A drone stands on four tubular legs. This part joins one leg to the underside of the body.

Datum: the point where the leg's axis meets the body's flat floor; x points outboard, y fore and aft.
- Leg: aluminium tube, 13 mm outside, 1.5 mm wall, splayed outboard by 20°.
- Floor: four M3 threads at x = -8.5 and 9, y = ±13.5 mm.
- The battery cradle stands inboard. Its face is at x = -13.9 at the floor, 0 at 29 mm below it, and 6 at 46 mm below.
- Worst landing: 177 N upward at the leg's foot, 396 mm below and 144 mm outboard of the datum.
- The leg must not drop out if its grip relaxes with age.
- A bent leg is replaced with hand tools.
- The same part should serve all four corners.
- Outdoors, -10 to 40 °C. 8,000 a year.

Landing bends this joint much more than it compresses it. A glass-filled nylon moulding takes the splayed bore, flange and ribs in one piece, and 8,000 a year carry the mould with its slides.

The barrel is 53 mm long and 18.5 mm across. The tube enters by 43 mm and stops on a ledge 10 mm below the floor, which takes the push along the leg. At that depth the bending moment is about 25 N m. The barrel, 19 mm across there, has 530 mm³ by itself, so 47 MPa; a gusset inboard and a hollowed rib outboard lower it.

The inner pair of floor screws holds most of the pull: 177 × 130 / 22.5 / 2 = 510 N each.

A slit at the mouth and one clamp screw grip the tube. A 3 mm cross hole takes a pin that holds it if the nylon creeps. The clamp lug accepts its threaded insert from either side, so one moulding fits every corner.

The part in build123d (millimetres):

```python
"""Leg socket."""

import math
from functools import cache
from build123d import *

DRAFT = 1
SIDES = (1, -1)
STRUT_D = 13
SPLAY = 20
STRUT_HEAD = 10
SOCKET_D, SOCKET_L, SOCKET_LUG, SOCKET_LUG_HALF, SOCKET_RIB_HALF = 18.5, 53, (13, 44), 7, 4
FLANGE_XS, FLANGE_HALF, FLANGE_T = (-13, 14), 18.5, 5
SOCKET_HOLES = [(x, y * 13.5) for x in (-8.5, 9) for y in SIDES]
STRUT_PIN_AT = 22
STRUT_PIN = (3, 18, 0.6)
DOWN = (Align.CENTER, Align.CENTER, Align.MAX)


def tan(degrees):
    return math.tan(math.radians(degrees))


def inset(points, by):
    """An anticlockwise polygon with its sides moved in: all alike, or each by its own amount."""
    by = by if isinstance(by, list) else [by] * len(points)
    normals = [(Vector(b) - Vector(a)).normalized().rotate(Axis.Z, 90) for a, b in zip(points, points[1:] + points[:1])]
    moved = []
    for k, (x, y) in enumerate(points):
        m, n = normals[k - 1], normals[k]
        det = m.X * n.Y - m.Y * n.X
        moved.append((x + (by[k - 1] * n.Y - by[k] * m.Y) / det, y + (by[k] * m.X - by[k - 1] * n.X) / det))
    return moved


def flat(points, z=0, plane=Plane.XY):
    return Face(Wire.make_polygon([plane.from_local_coords((x, y, z)) for x, y in points]))


def oblong(x0, x1, y0, y1):
    return [(x0, y0), (x1, y0), (x1, y1), (x0, y1)]


def drafted(points, z0, z1, draft=DRAFT, plane=Plane.XY):
    """A polygon at z0 that narrows toward z1."""
    with BuildPart() as prism:
        loft([flat(points, z0, plane), flat(inset(points, abs(z1 - z0) * tan(draft)), z1, plane)], ruled=True)
    return prism.part


def peg(d, z0, z1, draft=DRAFT):
    """A round boss or core pin, d across at z0, that narrows toward z1."""
    return turned([(0, z0), (d / 2, z0), (d / 2 - abs(z1 - z0) * tan(draft), z1), (0, z1)])


def turned(profile):
    """A body of revolution about Z, from its (radius, z) outline."""
    with BuildPart() as body:
        revolve(flat(profile, plane=Plane.XZ), Axis.Z)
    return body.part


SPLAYED = Rot(0, -SPLAY, 0)  # Z up the strut


def socket_core():
    """The leg socket's bore and its clamp's slit, in the socket's frame."""
    r = STRUT_D / 2 + 0.05
    with BuildPart() as core:
        add(turned([(0, -SOCKET_L), (r + 0.75, -SOCKET_L), (r + 0.15, 0.6 - SOCKET_L), (r - 0.03, 20 - SOCKET_L), (r - 0.03, -STRUT_HEAD), (r - 1.2, -STRUT_HEAD), (r - 1.4, 6), (0, 6)]))
        add(drafted(oblong(0, 22, -0.95, 0.95), -SOCKET_L, 21 - SOCKET_L, 0.55))
    with BuildPart() as placed:
        add(SPLAYED * core.part)
        split(bisect_by=Plane.XY, keep=Keep.BOTTOM)
    return placed.part


def both_ways(points, half, draft=DRAFT):
    """A polygon on the plane XZ, drawn to either side with draft."""
    with BuildPart() as prism:
        add([drafted(points, 0, way * half, draft, Plane.XZ) for way in SIDES])
    return prism.part


@cache
def make_leg_socket(drilled=True):
    out, down = SOCKET_LUG
    with BuildPart() as barrel:
        add(both_ways([(0, 13 - down), (out + 2.5, 13 - down), (out - 1, 8), (0, 8)], SOCKET_RIB_HALF))  # broad rib, hollowed from either side
        hollow = [(0, 15 - down), (out + 0.5, 15 - down), (out - 1.3, -9), (0, -9)]
        add([drafted(hollow, way * (SOCKET_RIB_HALF + 1), way * 1.5, plane=Plane.XZ) for way in SIDES], mode=Mode.SUBTRACT)
        add(turned([(0, -SOCKET_L), (SOCKET_D / 2 - 0.5, -SOCKET_L), (SOCKET_D / 2, 0.5 - SOCKET_L), (SOCKET_D / 2 + 0.4, 8), (0, 8)]))
        add(both_ways(oblong(0, out - 0.5, -down, 14 - down), 2.2))  # web
        add(both_ways(oblong(0, out, -down - 4.5, -down + 4.5), SOCKET_LUG_HALF))  # clamp lug
        with Locations(Pos(out, 0, -down) * Rot(90, 0, 0)):
            add([peg(9, 0, way * SOCKET_LUG_HALF) for way in SIDES])
            Cylinder(2, 2 * SOCKET_LUG_HALF, mode=Mode.SUBTRACT)  # takes an M3 insert from either side
    with BuildPart() as socket:
        add(SPLAYED * barrel.part)
        add(both_ways([(-12.5, -2), (6, -33), (6, -2)], 1.6))  # gusset
        add(both_ways(oblong(*FLANGE_XS, -FLANGE_T - 0.13, 1), FLANGE_HALF, 0.55))
        split(bisect_by=Plane.XY, keep=Keep.BOTTOM)
        add(socket_core(), mode=Mode.SUBTRACT)
        if drilled:
            with Locations(*SOCKET_HOLES):
                Cylinder(1.7, FLANGE_T + 0.2, align=DOWN, mode=Mode.SUBTRACT)
            with Locations(SPLAYED * Pos(0, 0, -STRUT_PIN_AT) * Rot(90, 0, 0)):
                Cylinder(STRUT_PIN[0] / 2, 2 * SOCKET_D, mode=Mode.SUBTRACT)
    return socket.part


result = make_leg_socket()
```
